- Hollow fast shaft in a robot's elbow: carries a belt pulley's torque forward to a strain-wave reducer, with the wrist's wiring passing through it.
- Datum: front face of the ball bearing that carries it (35 × 47 × 7 mm, from −7 to 0). Forward is positive.
- Pulley: bore 35 mm, from −38.5 to −19.5, set screw at −34.5.
- Reducer's input hub: bore 35 mm, from 140.5 to a step at 156.5, set screw at 148.5.
- Both hubs have keyways 5 mm wide and 1.4 mm deep, a quarter turn from the set screw.
- Inside: a slow guide tube, 25 mm across, that must not be touched.
- Outside: a fixed guard with a 51 mm bore.
- 3.2 N m peak at 3,300 rpm.
- 1,500 a year.

Torque is no problem here: 3.2 N m makes under 1 MPa in the tube. Room decides the shape. A 29 mm bore leaves 2 mm round the guide tube, so the wall under the 35 mm hubs is only 3 mm.

A standard key for a 35 mm shaft goes 5 mm deep and would break into the bore. Low keys of 5 × 3 × 12 mm need 1.9 mm and leave 1.1 mm. A milled flat beside each key gives the set screw a seat that holds the hub endways.

The blank is drawn C45 tube of 38 mm, and only its ends are turned. The untouched middle forms both shoulders, one for the bearing and one for the reducer's hub, and clears the guard by 6.5 mm. The bearing's seat is 35.01 mm for a light press. The hub seats are 34.96 mm, so that pulley and reducer slide on. The front end stops 0.5 mm short of the hub's step.

CAD program (FreeCAD, mm):

```python
"""R input tube, along x, which points forward; the front face of its bearing, the brief's datum, lies at x = -21.5."""

import FreeCAD as App
import Part
from FreeCAD import Vector

LEAD_IN = 0.5
PILOT_PLAY = 0.04  # comes off every spigot, twice over 100
PRESS = 0.02  # half of it is what the steel seat has over its bearing's bore


def block(x, y, z):
    """A box between two values each of x, y and z."""
    return Part.makeBox(*(abs(b - a) for a, b in (x, y, z)), Vector(min(x), min(y), min(z)))


def turned(profile):
    """Revolves a profile of (radius, level) about the x axis."""
    points = [Vector(level, -r, 0) for r, level in profile]
    sketch = Part.Face(Part.makePolygon(points + points[:1]))
    return sketch.revolve(Vector(0, 0, 0), Vector(1, 0, 0), 360)


def stepped(outside, inside, edge=LEAD_IN):
    """The profile of a round piece from rows of (diameter, from, to); every outer corner is chamfered."""
    out = [(d / 2, z) for d, *ends in outside for z in ends]
    bore = [(d / 2, z) for d, *ends in inside for z in ends]
    sharp, profile = [Vector(r, z, 0) for r, z in out + bore[::-1]], []
    for before, corner, after in zip(sharp[-1:] + sharp[:-1], sharp, sharp[1:] + sharp[:1]):
        legs = (before - corner, after - corner)
        broken = legs[1].cross(legs[0]).z > 0 and min(leg.Length for leg in legs) > 1.5 * edge
        profile += [corner + leg * (edge / leg.Length) for leg in legs] if broken else [corner]
    return [(p.x, p.y) for p in profile]


THIN_BEARING = (35, 47, 7)  # 6807
DRIVE_FACE = -20  # front face of the fixed plate that holds the bearing
R_TUBE = 35
KEYS = {24: (8, 7, 4), 14: (5, 5, 3), 10: (3, 3, 1.8), R_TUBE: (5, 3, 1.9)}  # DIN 6885 by shaft: width, height, depth in the shaft; the tube takes the low form


def key_groove(shaft, start, end):
    """The round-ended groove of a key along x, from its floor out to the shaft's radius along y."""
    width, height, depth = KEYS[shaft]
    r = width / 2
    floor = shaft / 2 - depth
    a, b = start + r, end - r
    corners = [Vector(a, floor, -r), Vector(b, floor, -r), Vector(b, floor, r), Vector(a, floor, r)]
    edges = [
        Part.LineSegment(corners[0], corners[1]).toShape(),
        Part.Arc(corners[1], Vector(end, floor, 0), corners[2]).toShape(),
        Part.LineSegment(corners[2], corners[3]).toShape(),
        Part.Arc(corners[3], Vector(start, floor, 0), corners[0]).toShape(),
    ]
    return Part.Face(Part.Wire(edges)).extrude(Vector(0, depth, 0))


def spigot(d):
    return d - PILOT_PLAY * (2 if d > 100 else 1)


R_HUB = (119, 135)  # where the input tube sits in the wave generator
PULLEY_WIDTH = 19
PULLEY_HUB = 8
R_TUBE_FLAT = 16.7
R_PULLEY_X = -60
INPUT_BEARING = (DRIVE_FACE - 1.5 - THIN_BEARING[2], DRIVE_FACE - 1.5)
INPUT_TUBE = (
    [
        (spigot(R_TUBE), R_PULLEY_X - 1, INPUT_BEARING[0] - 2),
        (R_TUBE + PRESS / 2, INPUT_BEARING[0] - 2, INPUT_BEARING[1]),
        (38, INPUT_BEARING[1], R_HUB[0]),
        (spigot(R_TUBE), R_HUB[0], R_HUB[1] - 0.5),
    ],
    [(29, R_PULLEY_X - 1, R_HUB[1] - 0.5)],
)
INPUT_TUBE_FLATS, FLAT_WIDTH = (R_PULLEY_X + PULLEY_HUB / 2, sum(R_HUB) / 2), 8
TUBE_KEY_MIDDLES, TUBE_KEY = (R_PULLEY_X + PULLEY_WIDTH / 2, sum(R_HUB) / 2), 12

tube = turned(stepped(*INPUT_TUBE))
for x in INPUT_TUBE_FLATS:
    tube = tube.cut(block((x - FLAT_WIDTH / 2, x + FLAT_WIDTH / 2), (-10, 10), (R_TUBE_FLAT, R_TUBE)))
for middle in TUBE_KEY_MIDDLES:
    tube = tube.cut(key_groove(R_TUBE, middle - TUBE_KEY / 2, middle + TUBE_KEY / 2))

result = tube
Part.show(result)
```
